In a bench-top autosampler a stepper motor drives the cross-travel screw by a toothed belt. Design what holds the motor to the head's floor and lets the belt be tensioned.

Datum: the motor's axis and its flange face; the body lies behind that face.
- Motor: 42.3 mm square, pilot 22 mm, four M3 threads on a 31 mm square, 4.5 mm deep.
- Floor: flat, 47.9 mm below the axis. Two M4 screws come up through it, 13 mm either side of the axis and 17 mm behind the flange face, and stand 4.5 mm out.
- Belt: runs square to the motor's axis and, seen from the belt's side, leaves up and to the left at 55° to the horizontal. Its centre distance must adjust by 2 mm.
- Belt pull: 27 N in work, 66 N if the motor stalls.
- The M3 screws are reached from the belt's side.
- 150 needed yearly, indoors.

An upright and a foot are all this needs, so one bend in 3 mm DC01 sheet does it, laser-cut and powder-coated. No tool has to be bought.

The foot runs back under the motor, where the floor screws are, and takes no room on the belt's side. At 3 mm the sheet gives an M4 thread four turns, so the screws from below need no loose nuts that a fitter couldn't reach.

Tensioning is done by slots instead of a separate slide. The pilot slot is 23 x 25 mm and the four screw slots are 3.4 x 5.4 mm, all laid along the belt's 55° line. The motor therefore moves 2 mm straight towards or away from the screw, and the screw slots keep it on that line to within 0.2 mm.

The upright is 48 mm wide, just over the motor's 42.3, with its top corners rounded to 4 mm.

The model, in CadQuery:

```python
"""X motor bracket. About the motor's axis; the slots lie along the belt."""

import math
import cadquery as cq

CLEARANCE = {2.5: 2.9, 3: 3.4, 4: 4.5, 5: 5.5, 6: 6.6}
MOTOR_42 = dict(side=42.3, length=40, pitch=31, thread=4.5, shaft=24)  # NEMA 17
MOTOR_PILOT = 22
HEAD_BOTTOM = -107
COVER_T = 1.5
FLOOR_T = 10
FLOOR_Z = HEAD_BOTTOM + COVER_T
X_SCREW_Z = 31
X_CENTRES = 96
X_BELT_ANGLE = 55
X_MOTOR_Z = X_SCREW_Z - X_CENTRES * math.sin(math.radians(X_BELT_ANGLE))
BRACKET_T, BRACKET_HALF, BRACKET_FOOT, BRACKET_SCREW_X, BRACKET_SCREW_Y, BELT_TAKE_UP = 3, 24, 30, 13, -17, 2

floor, bend = FLOOR_Z + FLOOR_T - X_MOTOR_Z, 2 * BRACKET_T

# The folded sheet, seen from the side
bracket = (
    cq.Workplane("YZ")
    .moveTo(0, BRACKET_HALF)
    .lineTo(BRACKET_T, BRACKET_HALF)
    .lineTo(BRACKET_T, floor + bend)
    .tangentArcPoint((BRACKET_T - bend, floor), relative=False)
    .lineTo(BRACKET_T - BRACKET_FOOT, floor)
    .lineTo(BRACKET_T - BRACKET_FOOT, floor + BRACKET_T)
    .lineTo(BRACKET_T - bend, floor + BRACKET_T)
    .tangentArcPoint((0, floor + bend), relative=False)
    .close()
    .extrude(BRACKET_HALF, both=True)
    .edges("|Y").edges(">Z").fillet(4)
)

# Slots for the motor's pilot and screws
bracket = (
    bracket.copyWorkplane(cq.Workplane("XZ"))
    .slot2D(MOTOR_PILOT + 1 + BELT_TAKE_UP, MOTOR_PILOT + 1, X_BELT_ANGLE)
    .cutBlind(-BRACKET_T)
    .copyWorkplane(cq.Workplane("XZ"))
    .rarray(MOTOR_42["pitch"], MOTOR_42["pitch"], 2, 2)
    .slot2D(CLEARANCE[3] + BELT_TAKE_UP, CLEARANCE[3], X_BELT_ANGLE)
    .cutBlind(-BRACKET_T)
)

# Screw holes in the foot
bracket = (
    bracket.copyWorkplane(cq.Workplane("XY", origin=(0, 0, floor)))
    .pushPoints([(-BRACKET_SCREW_X, BRACKET_SCREW_Y), (BRACKET_SCREW_X, BRACKET_SCREW_Y)])
    .circle(4 / 2)
    .cutBlind(BRACKET_T)
)

result = bracket
```
